This is the front half of a toy robot's right arm and hand, with a thumb and a finger, hanging outward from the shoulder and decorated on upper arm and hand; it is split from its rear half at y = 0, and 100,000 are needed a year. With x from the robot's middle and z from the floor, the torso ends at x = -48.5, and a peg on the axis z = 123.3 comes out of it with a 7.0 mm square from x = -48.7 to -51.4 and then a disc 10.2 across and 1.5 thick, which must turn with the arm and hold it against a 90 N pull outward. The rear half has sockets 4.1 across and 1.0 deep at (-63, 119) and (-75, 93), through which 2.3 mm tapping screws reach 5.4 mm past the joint.

The pull comes in at the shoulder, so that face is 2.4 mm thick, against about 1.5 for the plain walls. It starts at x = -48.8, which leaves 0.3 to the torso. Half of a 7.1 mm square is cut in it, and the rear half brings the other half. The peg's disc bears behind it. This piece takes about 45 N on 15.6 mm², or 2.9 MPa. A rib 0.3 beyond the disc stops the arm from being pushed in.

Two posts meet the rear half. Each has a spigot 3.9 across and 0.9 high that lines up the seam, and a pilot hole 9 deep for the screw.

Upper arm and hand are one hollow shell, since an elbow isn't asked for. Finger and thumb are solid and about 6 mm thick at their roots, where they may show sink. The decorative areas stand 0.6 proud on the upper arm and 1.2 on the hand, which gives them a clean edge. White ABS is tough and needs no paint, and the half shell draws straight off its mould.

The part in FreeCAD (millimetres):

```python
"""Right arm front."""

import math
import FreeCAD as App
import Part
from FreeCAD import Vector

LIMB_WALL = 1.5
DRAFT = math.tan(math.radians(0.7))
PILOT_R = 0.92
POST_R = 2.4
SPIGOT_R = 1.95
SPIGOT_H = 0.9
UPRIGHT = App.Placement(Vector(), App.Rotation(Vector(0, 0, 1), Vector(1, 0, 0), Vector(0, 1, 0), "ZXY"))  # rows: z, x from and to, y from and to, fullness
SHOULDER_Z, SHOULDER_X = 123.3, 48.5
PEG_SQUARE = 7
ARM_LEAN = math.radians(27)
ARM_AXIS = App.Placement(Vector(48, 0, 123), App.Rotation(
    Vector(math.sin(ARM_LEAN), 0, -math.cos(ARM_LEAN)), Vector(-math.cos(ARM_LEAN), 0, -math.sin(ARM_LEAN)), Vector(0, 1, 0), "ZXY"))
ARM = dict(rows=[(-11, -6, 0, -2.5, 2.5, 2.1), (-9.3, -10, 4, -6, 6, 2.1), (-5, -15, 6, -9, 9, 2.1), (2, -20, 6, -11.2, 11.2, 2.2), (12, -24.3, 4.5, -12.3, 12.3, 2.3),
                 (20, -24.7, 2.5, -11.8, 11.8, 2.3), (25.5, -23.5, 0, -10.7, 10.7, 2.4), (28.3, -21, -2.5, -8.3, 8.3, 2.4)], at=ARM_AXIS)
HAND_FLOOR = 83.3
HAND = dict(rows=[(HAND_FLOOR, 64, 86.5, -11.5, 8.5, 2.6), (93, 64.5, 86.5, -12.5, 8.5, 2.4), (100, 65, 85, -10.7, 8, 2.3), (110, 66, 77, -6, 5.5, 2.2)], start=4, at=UPRIGHT)
ARM_X, ARM_FACE_T = SHOULDER_X + 0.3, 2.4  # the face at the shoulder and its thickness
ARM_CUFF = [(40, 110), (55, 108.5), (66.5, 106.3), (90, 120), (90, 150), (40, 150)]
ARM_PAD = [(56.8, 111.6), (59.3, 108.6), (76.3, 118.3), (71, 126.3)]
HAND_PAD = [(76.3, 103.3), (82, 106), (92, 104), (92, 88.3), (81, 87.6), (78.3, 94.8)]
FINGER_Y, FINGERS = 4.6, [((81.3, 85.3), (76, 76.6), 3.2, 1.8)]
THUMB = ((66.3, 88), (63.8, 80.3), 3.2, 1.6)
THUMB_PAD = (64.9, 88)  # joins the thumb's root to the seam
ARM_SCREWS = [(63, 119), (75, 93)]


def spline(points, start, end):
    """A smooth cubic curve through the points, one unit of parameter apart, with these derivatives at its ends."""
    last = len(points) - 1
    factors, slopes = [0], [start]
    for i in range(1, last):
        factors.append(1 / (4 - factors[-1]))
        slopes.append(((points[i + 1] - points[i - 1]) * 3 - slopes[-1]) * factors[-1])
    slopes.append(end)
    for i in range(last - 1, 0, -1):
        slopes[i] = slopes[i] - slopes[i + 1] * factors[i]
    poles = [points[0], points[0] + start * (1 / 3)]
    for i in range(1, last):
        poles.append((points[i] + slopes[i] * (1 / 3)) * 2 - (points[i + 1] - slopes[i + 1] * (1 / 3)))
    poles += [points[-1] - end * (1 / 3), points[-1]]
    curve = Part.BSplineCurve()
    curve.buildFromPolesMultsKnots(poles, [4] + [1] * (last - 1) + [4], [float(k) for k in range(last + 1)], False, 3)
    return curve.toShape()


def section(x, y0, y1, z0, n0, n1, mid):
    """The front outline across X at x: y0 to y1 wide at height mid, down to z0. n0, n1: fullness toward y0 and y1 (2 is an ellipse). It leans in by its draft."""
    y, half, high = (y0 + y1) / 2, (y1 - y0) / 2, z0 - mid
    lean, fine = 0.026 * abs(high), []
    for k in range(201):
        c, s = math.cos(k * math.pi / 200), math.sin(k * math.pi / 200) * (0 < k < 200)
        power = 2 / (n1 if c > 0 else n0)
        fine.append(Vector(x, y + (half - lean * s ** power) * math.copysign(abs(c) ** power, c), mid + high * s ** power))
    run = [0]
    for a, b in zip(fine, fine[1:]):
        run.append(run[-1] + (b - a).Length)
    points, i = [fine[0]], 0
    for k in range(1, 16):
        s = run[-1] * k / 16
        while run[i + 1] <= s:
            i += 1
        points.append(fine[i] + (fine[i + 1] - fine[i]) * ((s - run[i]) / (run[i + 1] - run[i])))
    points.append(fine[-1])
    size = run[-1] / 16 / math.hypot(lean, high)
    ways = [Vector(0, -lean, way * high) * size for way in (1, -1)]
    return Part.Wire([spline(points, *ways), Part.makeLine(points[-1], points[0])])


def rounded(row, depth):
    """Rows that close the start over depth: flat, with an edge of that radius."""
    x, y0, y1, z0, z1, *fullness = row
    out = []
    for f in (0.15, 0.3, 0.4, 0.5, 0.6, 0.7, 0.8, 0.87, 0.93, 0.97, 0.99, 1):
        edge = depth * (1 - f)
        out.append((x + depth * (1 - math.sqrt(1 - f * f)), y0 + edge, y1 - edge, z0 + edge, z1 - edge, *fullness))
    return out


def even(rows, count):
    """Rows at even steps, on curves that pass through the given ones and never overshoot them."""
    steps = [math.hypot(b[0] - a[0], max(abs(v - u) for u, v in zip(a[1:5], b[1:5]))) for a, b in zip(rows, rows[1:])]
    rates = [[(v - u) / h for u, v in zip(a, b)] for a, b, h in zip(rows, rows[1:], steps)]
    slopes = [rates[0], *([2 * p * q / (p + q) if p * q > 0 else 0 for p, q in zip(a, b)] for a, b in zip(rates, rates[1:])), rates[-1]]
    out = []
    for i in range(count):
        s, k = i * sum(steps) / (count - 1), 0
        while k < len(steps) - 1 and s > steps[k]:
            s, k = s - steps[k], k + 1
        t, h = s / steps[k], steps[k]
        out.append([(1 + 2 * t) * (1 - t) ** 2 * a + t * (1 - t) ** 2 * h * p + t * t * (3 - 2 * t) * b + t * t * (t - 1) * h * q
                    for a, b, p, q in zip(rows[k], rows[k + 1], slopes[k], slopes[k + 1])])
    return out


def body(rows, at, wall=0, start=None, count=20):
    """The front half of a smooth solid along X through rows (x, y0, y1, z0, z1, fullness), a little past the parting at z = 0; its ends lean in by their draft.
    wall: so far inside the skin (outside, if negative)."""
    rows = [(*row[:6], row[-1]) for row in rows]
    rows, wires = even((rounded(rows[0], start) if start else rows[:1]) + rows[1:], count), []
    for k, row in enumerate(rows):
        a, b = rows[max(k - 1, 0)], rows[min(k + 1, count - 1)]
        leans = [math.atan2((b[i] - a[i]) * (-1) ** i, b[0] - a[0]) for i in range(1, 5)]
        along = wall * math.sin(sum(leans) / 4)
        sizes = [row[i] - (-1) ** i * (wall - along * math.sin(t)) / math.cos(t) for i, t in enumerate(leans[:3], 1)]
        wires.append(section(row[0] + along, *sizes, *row[5:], 0.3 + 0.05 * wall))
    first, last, lean = wires[0].Vertexes[0].X + 0.1, wires[-1].Vertexes[0].X - 0.1, 50 * DRAFT
    ends = [(first, 0), (first + lean, -50), (last - lean, -50), (last, 0), (last - lean, 50), (first + lean, 50)]
    solid = Part.makeLoft(wires, True, False, False, 8).common(along_y(ends, -100, 100))
    return solid.transformed(at.toMatrix())


def outline(points):
    return Part.Face(Part.makePolygon([*points, points[0]]))


def along_y(points, y0, y1, radius=0):
    """An outline in (x, z), drawn out from y0 to y1."""
    solid = outline([Vector(x, y0, z) for x, z in points]).extrude(Vector(0, y1 - y0, 0))
    if radius:
        solid = solid.makeFillet(radius, [e for e in solid.Edges if e.BoundBox.YLength > 1])
    return solid


def rib(x, z, length, width, y0, y1):
    """A rectangle across Y, length by width at y0, growing by its draft toward y1."""
    wires = []
    for y, more in [(y0, 0), (y1, DRAFT * abs(y1 - y0))]:
        a, b = length / 2 + more, width / 2 + more
        wires.append(Part.makePolygon([Vector(x + u, y, z + v) for u, v in [(a, -b), (a, b), (-a, b), (-a, -b), (a, -b)]]))
    return Part.makeLoft(wires, True, True)


def post(x, z):
    return Part.makeCone(POST_R, POST_R + DRAFT * 45, 45, Vector(x, 0, z), Vector(0, -1, 0))


def spigot(x, z):
    return Part.makeCylinder(SPIGOT_R, SPIGOT_H + 0.5, Vector(x, -0.5, z), Vector(0, 1, 0))


def pilot(x, z, depth=7, mouth=SPIGOT_H):
    profile = [(0, -depth), (PILOT_R - DRAFT * (depth + mouth), -depth), (PILOT_R, mouth - 0.3), (PILOT_R + 0.2, mouth), (PILOT_R + 0.2, mouth + 0.1), (0, mouth + 0.1)]
    return outline([Vector(x + r, y, z) for r, y in profile]).revolve(Vector(x, 0, z), Vector(0, 1, 0), 360)


def arm_side(wall):
    """All that lies outside the arm's shoulder face, which leans by its draft."""
    points = [(ARM_X + wall, 0), (ARM_X + wall + 0.4, -20), (110, -20), (110, 20), (ARM_X + wall + 0.4, 20)]
    return outline([Vector(x, y, 60) for x, y in points]).extrude(Vector(0, 0, 90))


def finger(root, tip, thick, thin, y):
    a, b = Vector(root[0], y, root[1]), Vector(tip[0], y, tip[1])
    long = (b - a).Length
    axis = (b - a) * (1 / long)

    def spot(r, h):
        return a + Vector(0, r, 0) + axis * h

    arc = Part.Arc(spot(thin, long), spot(0.7 * thin, long + 0.7 * thin), spot(0, long + thin)).toShape()
    sides = Part.makePolygon([spot(0, long + thin), spot(0, -1), spot(0.7 * thick, -1), spot(thick, 0), spot(thin, long)])
    return Part.Face(Part.Wire([arc, *sides.Edges])).revolve(a, axis, 360)


def make_left_arm_front():
    """Upper arm, cuff and hand of the left arm, front half."""
    fingers = [finger(*sizes, -FINGER_Y) for sizes in FINGERS + [THUMB]]
    room = body(**ARM, wall=LIMB_WALL - 0.1).common(arm_side(ARM_FACE_T)).fuse(body(**HAND, wall=LIMB_WALL))
    thrust_rib = rib(ARM_X + ARM_FACE_T + 2.6, SHOULDER_Z, 1.2, 8, -2.8, -15)
    room = room.cut([thrust_rib, *(post(*at) for at in ARM_SCREWS)])

    shell = body(**ARM)
    shell = shell.fuse(body(**ARM, wall=-0.6).common(along_y(ARM_CUFF, -20, 20)))
    shell = shell.fuse(body(**ARM, wall=-1.2).common(along_y(ARM_PAD, -20, -2, 1.5)))
    shell = shell.common(arm_side(0))
    shell = shell.fuse(body(**HAND))
    shell = shell.fuse(body(**HAND, wall=-1.2).common(along_y(HAND_PAD, -20, 20, 1.5)))
    shell = shell.fuse([*fingers, rib(*THUMB_PAD, 2, 7, 0.5, -FINGER_Y)])
    shell = shell.cut(room)
    shell = shell.common(Part.makeBox(600, 300, 600, Vector(-300, -300, -300)))
    half = PEG_SQUARE / 2 + 0.05
    shell = shell.cut(Part.makeBox(ARM_FACE_T + 1.5, 2 * half, 2 * half, Vector(ARM_X - 1, -half, SHOULDER_Z - half)))

    shell = shell.fuse([spigot(*at) for at in ARM_SCREWS])
    shell = shell.cut([pilot(*at, 9) for at in ARM_SCREWS])
    return shell.removeSplitter()


result = make_left_arm_front().mirror(Vector(0, 0, 0), Vector(1, 0, 0))
Part.show(result)
```
